A glass condenser hangs on the drive head of a rotary evaporator by one flange, and this part must clamp that flange against a soft seal, by hand and without touching the glass. Measured from the flange's sealing face, the head's 76 × 2 mm outside thread runs from 3 mm ahead to 4.5 mm behind, and an 86 mm collar stands 6.5 mm ahead; the flange is 60 mm wide and 6 mm thick on a 54 mm glass neck, a coiled spring ring of 5 mm coil lies in the corner behind it, and a drain tube leaves the neck about 14.5 mm behind the face and leans away from it. With the head level, about 13 N of condenser and coolant at 165 mm and a full receiver of 13 N at 42 mm bend the joint with 2.7 N m, at up to 99 °C and with traces of ethanol or acetone, in 3,000 units a year.

The nut must pass over a 60 mm flange and still pull on it. Its opening is therefore 61.2 mm, and the spring ring, 64 mm across, bridges the step.

- **Cone.** A 45° face from 61.2 to 66 mm pushes the ring inward and forward at once, into the corner behind the flange. The ring spreads the load round the glass; the bending alone puts 2,700 N mm / 60 mm = 45 N on one edge.
- **Length.** The body is 19.5 mm long. It stops 1.5 mm short of the head's collar, which leaves travel to tighten, and ends 14.5 mm behind the sealing face, clear of the drain.
- **Wall.** About 3.5 mm surrounds the thread.
- **Grip.** Eight ribs bring the outside to 89 mm.

Glass-filled PPS stays stiff when warm and resists acetone. Injection moulding forms cone, ribs and thread together, with a core that unscrews.

The model, in CadQuery:

```python
"""Condenser nut. Its cone presses the spring ring into the corner behind the glass flange.

z runs ahead, toward the head; the flange's sealing face lies at z = -71.
"""

from math import sqrt
import cadquery as cq

NECK_THREAD = 76
SEAL_SEAT = -69.5
SEAL_T = 1.5
FLANGE_R = 30
FLANGE_T = 6
RING_D, RING_CORD, NUT_LEFT, NUT_RIGHT = 54, 5, -87, -66

SEAL_FACE = SEAL_SEAT - SEAL_T
RING_Z = SEAL_FACE - FLANGE_T - RING_CORD / 2

on_cone = lambda r: (r, RING_Z + r - (RING_D + RING_CORD) / 2 - RING_CORD / sqrt(2))
inside = [(NECK_THREAD / 2, NUT_RIGHT), (NECK_THREAD / 2, -82), (35, -82), (34.6, on_cone(33)[1]), on_cone(33), on_cone(FLANGE_R + 0.6), (FLANGE_R + 0.7, NUT_LEFT + 1.5)]
nut = (
    cq.Workplane("XZ")
    .polyline(inside + [(41.4, NUT_LEFT + 1.5), (41.8, NUT_RIGHT)])
    .close()
    .revolve(360, (0, 0, 0), (0, 1, 0))
    .faces("<Z")
    .edges(cq.selectors.RadiusNthSelector(-1))
    .fillet(1.5)
)

rib = (
    cq.Workplane("XY", origin=(42, 0, NUT_RIGHT))
    .placeSketch(cq.Sketch().rect(5, 4).vertices().fillet(1))
    .extrude(NUT_LEFT + 3 - NUT_RIGHT, taper=1.2)
)
for k in range(8):
    nut = nut.union(rib.rotate((0, 0, 0), (0, 0, 1), 45 * k))

result = nut
```
